This part joins a sampling needle to its lead screw and rides on a miniature rail, 58 mm up and down. The rail's plate lies between needle and screw.

Datum: x rearward from the plate's front face, y left from the rail's centre, z up from the lowest level allowed.

- Rail block: face at x −10, M3 threads 3 deep at y ±7.5, z 13.5 and 23.5.
- Needle hub: M4 shank 6 long at x −22, y −9, seated at z 9.
- Lead nut: at x 25, y −5, flange seated at z 9, body 8 mm across and 7 deep, M3 screws 7 mm to each side in y.
- Home flag: 3 mm pin, 20 long, upright at x −13.5, y 0, tip at z 42.
- The plate and its fittings fill y −21 to 11, from x −8.5 to 11.2.

The needle is pushed up with 25 N. We need 1,000 a year.

Needle and screw stand on opposite sides of a plate, so the holder must reach round the plate's edge. It is milled from one block of 6061-T6, which keeps the two seats and the rail face true to each other.

The lower part is 9 mm thick and carries both seats. Its arm passes the plate at y 13.5 to 17, 2.5 mm clear. The arm's 3.5 × 9 mm section is the weakest: 25 N × 31.5 mm over 47 mm³ is about 17 MPa in bending, with a similar stress from twist. That is low for this alloy.

Above, a wall 7 mm thick and 23 mm wide lies on the rail block. Its screw heads are sunk to leave 3.5 mm, so M3 × 6 screws enter the block by 2.5 mm and can't bottom. The wall ends at z 28, where a hole 6 mm deep holds the flag pin. Inner corners have 3.5 mm radii for the cutter.

The model, in CadQuery:

```python
"""Needle holder. Rides on the block of the Z rail, and reaches round the plate to the lead nut behind it."""

from math import radians, tan
import cadquery as cq

M3 = 3
M4 = 4
CLEAR = {M3: 3.4}
HEAD_BORE = 6
DOWEL, FLAG_SEAT, FIT = 3, 6, 0.02  # a pin's seat is reamed under or over by FIT
BLOCK_H = 10
BLOCK_ACROSS = 15
Z_BLOCK_Z = 75.5
Z_BLOCK_ALONG = 10
NEEDLE_AT = (-22, -9)
LEAD_AT = (25, -5)
NUT_D = 8
NUT_SCREWS = (-7, 7)
HOLDER_Z, HOLDER_T, HOLDER_H, HOLDER_WALL, HOLDER_W = 57, 9, 28, 7, 23
HOLDER_ARM, HOLDER_PAD, HOLDER_NOSE, HOLDER_GRIP, MILL_R = (13.5, 17), 11, 5.5, 3.5, 3.5


def about(size, middle=0):
    return middle - size / 2, middle + size / 2


def plate(thickness, outline):
    """An outline of corners (u, v, radius), extruded up from z = 0."""
    body = cq.Workplane("XY").polyline([(u, v) for u, v, _ in outline]).close().extrude(thickness)
    for u, v, r in outline:
        body = body.edges(cq.selectors.NearestToPointSelector((u, v, thickness / 2))).fillet(r)
    return body


def point_of(d):
    """The length of a twist drill's point."""
    return d / 2 / tan(radians(59))


def reamed(d, depth, mouth):
    """The tool for a reamed blind hole, down from mouth; it ends in the drill's point."""
    drill = round(d - 0.2, 1)
    return (
        cq.Workplane("XZ", origin=mouth)
        .polyline([
            (0, 0), (d / 2, 0), (d / 2, -depth), (drill / 2, -depth),
            (drill / 2, -depth - 1), (0, -depth - 1 - point_of(drill))])
        .close()
        .revolve(360, (0, 0), (0, 1))
    )


back, front, r = -BLOCK_H, -BLOCK_H - HOLDER_WALL, MILL_R
(nx, ny), (lx, ly), (arm_in, arm_out) = NEEDLE_AT, LEAD_AT, HOLDER_ARM
nose, pad = about(2 * HOLDER_NOSE, ny), about(2 * HOLDER_PAD, lx)

arm = (
    plate(HOLDER_T, [
        (back, nose[0], 1), (back, arm_in, r), (pad[0], arm_in, r), (pad[0], ly - HOLDER_PAD, 5), (pad[1], ly - HOLDER_PAD, 5), (pad[1], arm_out, 8),
        (front, arm_out, 3), (front, nose[1], r), (nx - HOLDER_NOSE - 1, nose[1], 2.5), (nx - HOLDER_NOSE - 1, nose[0], 2.5)])
    .faces(">Z").workplane(origin=(0, 0, 0))
    .pushPoints([NEEDLE_AT]).hole(M4)
    .pushPoints([LEAD_AT]).hole(NUT_D + 0.2)
    .pushPoints([(lx, ly + dy) for dy in NUT_SCREWS]).hole(CLEAR[M3])
)

wall = (
    cq.Workplane("XY", origin=(front, 0, HOLDER_T))
    .box(HOLDER_WALL, HOLDER_W, HOLDER_H - HOLDER_T, centered=(False, True, False))
    .copyWorkplane(cq.Workplane("ZY", origin=(front, 0, Z_BLOCK_Z - HOLDER_Z)))
    .rarray(Z_BLOCK_ALONG, BLOCK_ACROSS, 2, 2)
    .cboreHole(CLEAR[M3], HEAD_BORE, HOLDER_WALL - HOLDER_GRIP)
    .cut(reamed(DOWEL - FIT, FLAG_SEAT, (back - HOLDER_WALL / 2, 0, HOLDER_H)))
)

result = arm.union(wall)
```
